We need the visible outer wall of a 17 kg heated water bath, 30,000 a year, standing in a humid room and wiped daily. Its outline is an oval of 378 × 270 mm (end arcs of radius 106 centred 83 mm either side of the middle, side arcs of radius 239.3) and it is 125.5 mm high, carrying an inner vessel's flange on its top edge and standing on a base whose locating ribs begin 6.8 mm inside the outline, while an insulated bundle 9.5 mm inside it must pass through from above. Measured from the lower edge, each end takes a handle at 89.5 mm (two M4 screws at ±19° about the arc's centre, face at radius 107.5, backed by a plate 106 × 33 × 1.2 mm, 177 N upward), the front a panel whose 68 × 91 mm back enters at 55.5 mm, and the rear, at 16.5 mm, a 12.7/11.7 mm double-D cord bush, whose 1.6 mm groove also takes a cord plate of 40 × 26 × 1 mm behind the wall, and an M4 earth screw, 10° either side of the middle.

The wall carries the whole bath, yet is large, so thickness costs weight quickly. I use 0.5 mm brushed 430 stainless, about 0.5 kg, which resists damp and costs less than 304. A strip is punched flat, rolled to the four arcs and butt welded at the rear, out of sight.

Both edges are flanged inward to 6 mm from the outside. That stiffens the thin sheet and gives vessel and base a face to bear on. It leaves 0.8 mm to the base's ribs and 3.5 mm to the bundle.

At each end a seat 34 mm high is pressed out by 1.5 mm, to the handle's radius of 107.5 mm. The step stiffens the sheet round the screws, and its hollow takes the backing plate. The front cut-out is 68.6 × 91.6 mm, 0.3 mm clear of the panel's back all round. The M4 holes are 4.5 mm.

The part in OpenSCAD (millimetres):

```openscad
/*
Shell. One strip, rolled and butt welded at the rear. Both edges are flanged inward: they stiffen it, and bear on base and well.
*/

$fn = 96;
ARC_FN = 360;  // for the large radii
EPS = 0.01;

LENGTH = 378; WIDTH = 270; END_R = 106;
END_X = LENGTH / 2 - END_R;
SIDE_Y = (pow(END_X, 2) - pow(WIDTH / 2 - END_R, 2)) / (WIDTH - 2 * END_R);
SIDE_R = WIDTH / 2 + SIDE_Y;
END_ANGLE = atan2(SIDE_Y, END_X);  // half of an end arc
M4_HOLE = 4.5;
FOOT_H = 18;
BASE_H = 15.5;
SHELL_H = 125.5; EDGE_R = 1.5;
SEAT_H = 1.5; SEAT_W = 34; SEAT_RAMP = 3; SEAT_ANGLE = 29; SEAT_RUN_OUT = 5;
SHELL_T = 0.5; EDGE_W = 6; CUTOUT_W = 68.6; CUTOUT_R = 3.3;
REAR_Z = 50; GRIP_ANGLE = -10; EARTH_ANGLE = 10;
GRIP_HOLE = 12.7; GRIP_FLATS = 11.7; GRIP_GROOVE = 1.6;  // double-D mounting of a 5P-4 strain relief bush
HANDLE_Z = 123;
LEG_ANGLE = 19;
PANEL_Z = 89;
BEZEL_SCREWS = [for (x = [-24, 24], y = [-42, 42]) [x, y]];
BEZEL_BOSS = 7;
CUTOUT_PLAY = 0.3;
SHELL_Z = FOOT_H + BASE_H;
SEAT_R = END_R + SEAT_H;
CUTOUT_H = 2 * (BEZEL_SCREWS[3][1] + CUTOUT_PLAY) + BEZEL_BOSS;  // the bezel's bosses and ribs fill it

// Points along an arc, without its last one.
function arc(r, from, to, centre = [0, 0]) =
    let (n = ceil(ARC_FN * (to - from) / 360))
    [for (i = [0 : n - 1])
        let (a = from + (to - from) * i / n)
        centre + r * [cos(a), sin(a)]];

// The shell's outline, moved inward.
module oval(inset) {
    polygon(concat(
        arc(END_R - inset, -END_ANGLE, END_ANGLE, [END_X, 0]),
        arc(SIDE_R - inset, END_ANGLE, 180 - END_ANGLE, [0, -SIDE_Y]),
        arc(END_R - inset, 180 - END_ANGLE, 180 + END_ANGLE, [-END_X, 0]),
        arc(SIDE_R - inset, 180 + END_ANGLE, 360 - END_ANGLE, [0, SIDE_Y])
    ));
}

// A place on the back of the shell, its z pointing outward.
module at_rear(angle) {
    translate([0, -SIDE_Y, REAR_Z - SHELL_Z])
        rotate(angle)
            translate([0, SIDE_R, 0])
                rotate([-90, 0, 0])
                    children();
}

// The section that keeps the cord grip from turning, through the shell and the cord plate.
module double_d() {
    at_rear(GRIP_ANGLE)
        translate([0, 0, -GRIP_GROOVE])
            linear_extrude(GRIP_GROOVE + EPS)
                intersection() {
                    circle(d = GRIP_HOLE);
                    square([2 * GRIP_HOLE, GRIP_FLATS], center = true);
                }
}

// What lies inside a handle's seat, so deep under its outside, about the axis of the shell's end.
module handle_seat(depth) {
    radius = END_R - depth;
    crown_r = radius + SEAT_H;
    corner_r = radius - SEAT_H;
    corner_a = SEAT_ANGLE + 2 * SEAT_RUN_OUT;
    top_z = SEAT_W / 2 - SEAT_RAMP;
    foot_z = SEAT_W / 2 + 2 * SEAT_RAMP;

    intersection() {
        linear_extrude(2 * SEAT_W, center = true)
            polygon(concat(
                arc(crown_r, -SEAT_ANGLE, SEAT_ANGLE),
                [
                    crown_r * [cos(SEAT_ANGLE), sin(SEAT_ANGLE)],
                    corner_r * [cos(corner_a), sin(corner_a)],
                    corner_r * [cos(corner_a), -sin(corner_a)]
                ]
            ));
        // ramps
        rotate_extrude($fn = ARC_FN)
            polygon([
                [0, -foot_z],
                [radius - SEAT_H, -foot_z],
                [radius + 2 * SEAT_H, -top_z],
                [radius + 2 * SEAT_H, top_z],
                [radius - SEAT_H, foot_z],
                [0, foot_z]
            ]);
    }
}

// What lies inside the shell, so deep under its outside.
module shell_body(depth) {
    r = EDGE_R - depth;

    // layers that step along the rounding of both edges
    hull()
        for (a = [0 : 15 : 90]) {
            z = depth + r * (1 - cos(a));
            translate([0, 0, z])
                linear_extrude(SHELL_H - 2 * z)
                    oval(depth + r * (1 - sin(a)));
        }
    for (end = [0, 180])
        rotate(end)
            translate([END_X, 0, HANDLE_Z - SHELL_Z])
                handle_seat(depth);
}

module shell_holes() {
    translate([0, 0, PANEL_Z - SHELL_Z])
        rotate([90, 0, 0])
            linear_extrude(WIDTH)
                offset(r = CUTOUT_R)
                    square([CUTOUT_W - 2 * CUTOUT_R, CUTOUT_H - 2 * CUTOUT_R], center = true);
    at_rear(EARTH_ANGLE)
        cylinder(h = 6, d = M4_HOLE, center = true);
    // screws, square to the shell
    for (end = [0, 180], angle = [-LEG_ANGLE, LEG_ANGLE])
        rotate(end)
            translate([END_X, 0, HANDLE_Z - SHELL_Z])
                rotate(angle)
                    translate([SEAT_R, 0, 0])
                        rotate([0, 90, 0])
                            cylinder(h = 6, d = M4_HOLE, center = true);
    double_d();
}

module shell() {
    difference() {
        shell_body(0);
        shell_body(SHELL_T);
        translate([0, 0, -EPS])
            linear_extrude(SHELL_H + 2 * EPS)
                oval(EDGE_W);
        shell_holes();
    }
}

shell();
```
